The parts stacked on a 25 mm camshaft are clamped from each end by an M8 cap screw in the shaft, and a part under the screw's head must spread that force. The shaft stops 1 mm short of the stack's end face. At one end this face is the inner ring of a 6205 bearing, 33.6 mm outside; nothing beyond that ring may be touched. At the other it is a cam, whose keyway reaches 15.8 mm from the axis. The clamping force is 5 kN. A robot has one at each end of its shaft, so 400 are used a year.

The force has to pass from a 13 mm screw head to a ring that starts at 12.5 mm radius, across a gap. The part is therefore a small plate in bending, not just a spacer.

An outside diameter of 32 mm stays inside the bearing's inner ring and leaves about 3 mm of bearing width around the shaft. The bore is 9 mm, free on the M8 screw.

At 4 mm thick, the section across the diameter has (32 - 9) x 4²/6 = 61 mm³. The moment is 5,000 N x 8.5 mm/π = 13.5 N m, so the stress is about 220 MPa. Drawn free-cutting bar yields at some 375.

It is turned and parted off from bar, with 0.5 mm chamfers on both outer edges, so it can go on either way round.

The part in FreeCAD (millimetres):

```python
"""End washer."""

import FreeCAD as App
import Part
from FreeCAD import Vector

CLEAR = {3: 3.4, 4: 4.5, 5: 5.5, 6: 6.6, 8: 9, 10: 11}  # ISO 273 medium

END_WASHER = (32, 4)

outside = END_WASHER[0]
inside = CLEAR[8]
length = END_WASHER[1]
lead = 0.5

a, b = inside / 2, outside / 2
tube = Part.makeCylinder(b, length)
tube = tube.makeChamfer(lead, [e for e in tube.Edges if isinstance(e.Curve, Part.Circle)])
tube = tube.cut(Part.makeCylinder(a, length + 2, Vector(0, 0, -1)))

result = tube
Part.show(result)
```
